Housing of a hand-cranked rotary table; it tilts 92 degrees on a base. Datum: table axis at the machine's surface, x right, y back, z up.

- Table: slides at z 41; 80 mm rim, marked every 5 degrees and read at -28 degrees from x; 67.95 mm drum, 5.7 deep. Below it, a 40 mm gear at z 23.5 to 30.5 and a 12 x 24 x 6 bearing at z 14.5 to 20.5, fitted from below.
- Worm: axis at z 27, 25.75 mm out at 17 degrees from x, leaving at -73. Sleeve spigot 18.98 mm, 1.5 below that axis; flange 44.5 mm from mesh, M4 screws at ±14.5.
- Hinge: 9.97 mm pin, y 34.5, z 21, M5 screw behind; base faces x -45.5 and 44.
- Left: M8 clamp, y 14.5, z 21, 9.4 kN; M3 pointer screw, y -0.5, z 16.
- M5 table lock, 225 degrees, z 37. M6 grease nipple, right.
- Below: sole z 9; bolt heads to z 13.5 at (±28, 12); stop (0, -34, 11).

1,000 yearly; chips, oil.

The table slides directly on this part, so I use grey iron: sand cast, stress-relieved, then milled and bored. The 54 mm gear room opens upwards, so the core is simple and the table itself closes it.

A 68 mm bore, 8 mm deep, takes the drum and leaves about 7 mm of wall on the left. In the middle, a 33 mm boss holds the bearing with over 4 mm of iron round it. The hole above narrows to 20 mm and gives the outer ring a shoulder. The boss ends 0.5 mm under the gear.

The hinge pads are 89 mm apart over their faces, 0.5 less than the base's gap, so the clamp pulls the left pad home without bending the base. The M8 thread is 15 mm deep. The lower rear edge is rounded to 10 mm and passes 1.5 mm above the sole. Two pockets, 20 mm wide and 3 deep, clear the bolt heads. The worm's bore is 19 mm, for the spigot.

The part in CadQuery (millimetres):

```python
"""Body."""

from math import cos, radians, sin, tan
import cadquery as cq

DRAFT, STOCK, ROOT_R = 1.2, 2, 2  # sand castings: degrees, metal left on faces to be machined, inside corners
EDGE = 0.5
HINGE_Y, HINGE_Z, HINGE_D = 34.5, 21, 10
CHEEK_IN = -45.5
LUG_IN = 44
LUG_OUT = 54
CLAMP_R = 20
CLAMP_Y = HINGE_Y - CLAMP_R
MOUNT_AT = [(-28, 12), (28, 12)]  # bolts to the machine, near the hinge and reached with the body tilted up
MOUNT_ROOM_D, MOUNT_ROOM_H = 20, 3  # pockets in the body, over the bolts' heads
BODY_LOW, BODY_TOP = 11, 41
BODY_SIDE, BODY_FRONT, BODY_BACK, HEEL_R = 42, 42.5, 45, 10
LOCK_ANGLE, LOCK_FACE, LOCK_Z = 225, 43.4, 37
CRANK_ANGLE, CRANK_FACE = 17, 44.5
EAR_X, EAR_Y, WORM_WALL = 55.5, -13.5, 43  # the corner that carries the worm's flange
PAD_TOP, SIDE_PLAY = 29, 0.5  # hinge pads
PADS = [(CHEEK_IN, 8), (LUG_IN - SIDE_PLAY, 24)]  # face and front end of each
PAD_ROOTS = [(-43, -41), (30, 40)]  # where each pad's roots lie along x
CAVITY_D, CAVITY_FLOOR, BOSS_D, BOSS_TOP, BOSS_HOLE = 54, 17, 33, 23, 20
DRUM_BORE, DRUM_BORE_DEEP = 68, 8  # the table's upper journal
BEARING_D = 24
BEARING_W = 6
BEARING_Z = 14.5
BEARING_SEAT = BEARING_D - 0.01
INDEX_ANGLE, INDEX_FROM, INDEX_TO, INDEX_DEEP = -28, 41, 45, 0.25
PIN_SCREW_D = 5
MODULE = 1
TEETH = 36
SHIFT = 1
WORM_PD = 13.5
WHEEL_R = MODULE * TEETH / 2
CENTRES, WORM_Z = WHEEL_R + SHIFT * MODULE + WORM_PD / 2, 27
WORM_HOLE, WORM_HOLE_END = 19, -11
ECCENTRIC = 1.5  # the sleeve's spigot lies under the worm's axis, so that turning the flange in its slots sets the mesh
FLANGE_PITCH = 29
FLANGE_SCREW_D = 4
LOCK_D = 5
CLAMP_D = 8
POINTER_Y = -0.5
POINTER_Z = 16
PAN_D = 3
NIPPLE_D = 6  # thread, major diameter
NIPPLE_AF = 7  # hexagon, across flats
PITCH = {3: 0.5, 4: 0.7, 8: 1.25}
PAN_TAP = (4.6, 5.6)
FLANGE_TAP = (9, 11.5)
CLAMP_TAP = (15, 18)
LOCK_TAP = LOCK_FACE - DRUM_BORE / 2


def polar(r, angle):
    return r * cos(radians(angle)), r * sin(radians(angle))


def radial(r, angle, z):
    """The plane that faces outward at that place on a cylinder about z."""
    return cq.Plane((*polar(r, angle), z), xDir=(*polar(1, angle + 90), 0), normal=(*polar(1, angle), 0))


def leftward(x, y, z):
    return cq.Plane((x, y, z), xDir=(0, -1, 0), normal=(-1, 0, 0))


def lean(z):
    """How far the body's cast walls have drawn in at that height."""
    return (z - BODY_LOW + STOCK) * tan(radians(DRAFT))


CRANK = cq.Plane(
    (*polar(CENTRES, CRANK_ANGLE), WORM_Z),
    xDir=(*polar(1, CRANK_ANGLE), 0),
    normal=(*polar(1, CRANK_ANGLE - 90), 0),
)
SPIGOT_AT = (0, -ECCENTRIC)
FLANGE_HOLES = [(-FLANGE_PITCH / 2, 0), (FLANGE_PITCH / 2, 0)]
POINTER_SEAT = cq.Plane(
    (lean(POINTER_Z) - BODY_SIDE, POINTER_Y, POINTER_Z), xDir=(0, 1, 0), normal=(-1, 0, tan(radians(DRAFT)))
)
CLAMP_SEAT = leftward(CHEEK_IN, CLAMP_Y, HINGE_Z)
LOCK_SEAT = radial(LOCK_FACE, LOCK_ANGLE, LOCK_Z)
NIPPLE_SEAT = radial(WORM_WALL - lean(WORM_Z - ECCENTRIC - 0.6 * NIPPLE_AF), CRANK_ANGLE, WORM_Z - ECCENTRIC)
PIN_SCREW_SEAT = radial(BODY_BACK, 90, HINGE_Z)


def turned(outline):
    """The outline revolved about z."""
    return cq.Workplane("XZ").polyline(outline).close().revolve(360, (0, 0, 0), (0, 1, 0))


def tapped(seat, d, thread, deep):
    """Blind tapped holes under the points of the workplane, with the drill's point."""
    core = d - PITCH[d]
    hole = turned([(0, -deep - 0.3 * core), (core / 2, -deep), (core / 2, -thread), (d / 2, -thread), (d / 2, 0), (0, 0)]).val()
    return seat.eachpoint(lambda loc: hole.moved(loc), True)


def body_casting():
    sides = [(180, BODY_SIDE), (LOCK_ANGLE, LOCK_FACE), (270, BODY_FRONT + STOCK), (270 + CRANK_ANGLE, CRANK_FACE + STOCK),
             (0, EAR_X), (90, EAR_Y), (CRANK_ANGLE, WORM_WALL), (90, BODY_BACK + STOCK)]  # the way each faces, and how far out
    corners = [
        (cq.Vector(*polar(q, a + 90)) - cq.Vector(*polar(p, b + 90))).multiply(1 / sin(radians(b - a))).toTuple()
        for (a, p), (b, q) in zip(sides, sides[1:] + sides[:1])
    ]
    plan = cq.Sketch().polygon(corners + corners[:1])
    for corner, r in ((0, 3), (4, 2), (5, 5)):
        plan = plan.reset().vertices(cq.selectors.NearestToPointSelector(corners[corner])).fillet(r)
    parting = BODY_LOW - STOCK
    casting = (
        cq.Workplane("XY", origin=(0, 0, parting))
        .placeSketch(plan.reset())
        .extrude(BODY_TOP - BODY_LOW + 2 * STOCK, taper=DRAFT)
    )
    for (face, front), (x0, x1) in zip(PADS, PAD_ROOTS):
        back = BODY_BACK + STOCK
        pad = (
            cq.Workplane("XY", origin=(face / 2, (front + back) / 2, parting))
            .rect(abs(face) + 2 * STOCK, back - front)
            .extrude(PAD_TOP - parting, taper=DRAFT)
        )
        casting = (
            casting.union(pad)
            .edges(cq.selectors.BoxSelector((x0, 0, BODY_LOW), (x1, BODY_BACK, PAD_TOP + EDGE)))
            .fillet(ROOT_R)
        )
    # gear room round the bearing boss
    room = (
        cq.Sketch()
        .polygon([(0, BOSS_TOP + STOCK), (BOSS_D / 2 - EDGE, BOSS_TOP + STOCK), (BOSS_D / 2, CAVITY_FLOOR),
                  (CAVITY_D / 2 - 1, CAVITY_FLOOR), (CAVITY_D / 2, BODY_TOP + STOCK), (0, BODY_TOP + STOCK),
                  (0, BOSS_TOP + STOCK)])
        .vertices("<Y")
        .fillet(3)
        .reset()
    )
    return casting.cut(cq.Workplane("XZ").placeSketch(room).revolve(360, (0, 0, 0), (0, 1, 0)))


# machined faces; the heel clears the sole as it tilts
envelope = (
    cq.Workplane("XY", origin=(CHEEK_IN, -BODY_FRONT, BODY_LOW))
    .box(EAR_X - CHEEK_IN, BODY_FRONT + BODY_BACK, BODY_TOP - BODY_LOW, centered=False)
    .edges("|X and >Y and <Z")
    .fillet(HEEL_R)
)
flange = cq.Workplane(CRANK).workplane(offset=CRANK_FACE)
body = body_casting().intersect(envelope).cut(flange.rect(4 * CRANK_FACE, 4 * CRANK_FACE).extrude(4 * STOCK))

# face of the far pad
body = body.cut(
    cq.Workplane("XY", origin=(LUG_IN - SIDE_PLAY, HINGE_Y, 0))
    .box(2 * STOCK, 3 * HEEL_R, BODY_TOP, centered=(False, True, False))
)

# seat of bearing 6901
body = body.cut(turned([
    (0, BODY_LOW),
    (BEARING_SEAT / 2 + EDGE, BODY_LOW),
    (BEARING_SEAT / 2, BODY_LOW + EDGE),
    (BEARING_SEAT / 2, BEARING_Z + BEARING_W),
    (BOSS_HOLE / 2, BEARING_Z + BEARING_W),
    (BOSS_HOLE / 2, BODY_TOP),
    (0, BODY_TOP),
]))

body = body.cut(
    cq.Workplane("XY", origin=(0, 0, BODY_LOW)).pushPoints(MOUNT_AT).circle(MOUNT_ROOM_D / 2).extrude(MOUNT_ROOM_H)
)

body = body.cut(turned([
    (0, BOSS_TOP),
    (BOSS_D / 2 + EDGE, BOSS_TOP),
    (BOSS_D / 2 + EDGE, BODY_TOP - DRUM_BORE_DEEP),
    (DRUM_BORE / 2, BODY_TOP - DRUM_BORE_DEEP),
    (DRUM_BORE / 2, BODY_TOP - EDGE),
    (DRUM_BORE / 2 + EDGE, BODY_TOP),  # holds grease for the thrust face
    (0, BODY_TOP),
]))

body = (
    body
    .cut(flange.pushPoints([SPIGOT_AT]).circle(WORM_HOLE / 2).extrude(WORM_HOLE_END - CRANK_FACE))
    .cut(tapped(flange.pushPoints(FLANGE_HOLES), FLANGE_SCREW_D, *FLANGE_TAP))
    .cut(cq.Workplane("YZ", origin=(0, HINGE_Y, HINGE_Z)).circle(HINGE_D / 2).extrude(LUG_OUT, both=True))
    .cut(tapped(cq.Workplane(CLAMP_SEAT), CLAMP_D, *CLAMP_TAP))
    .cut(tapped(cq.Workplane(POINTER_SEAT), PAN_D, *PAN_TAP))
    .cut(cq.Workplane(LOCK_SEAT).circle(LOCK_D / 2).extrude(-(LOCK_TAP + EDGE)))
    .cut(cq.Workplane(NIPPLE_SEAT).circle(NIPPLE_D / 2).extrude(CENTRES - WORM_WALL))
    .cut(cq.Workplane(PIN_SCREW_SEAT).circle(PIN_SCREW_D / 2).extrude(HINGE_Y - BODY_BACK))
)

# the line that the rim is read against
body = body.cut(
    cq.Workplane(radial(INDEX_FROM, INDEX_ANGLE, BODY_TOP)).polygon(4, 2 * INDEX_DEEP).extrude(INDEX_TO - INDEX_FROM)
)

result = body
```
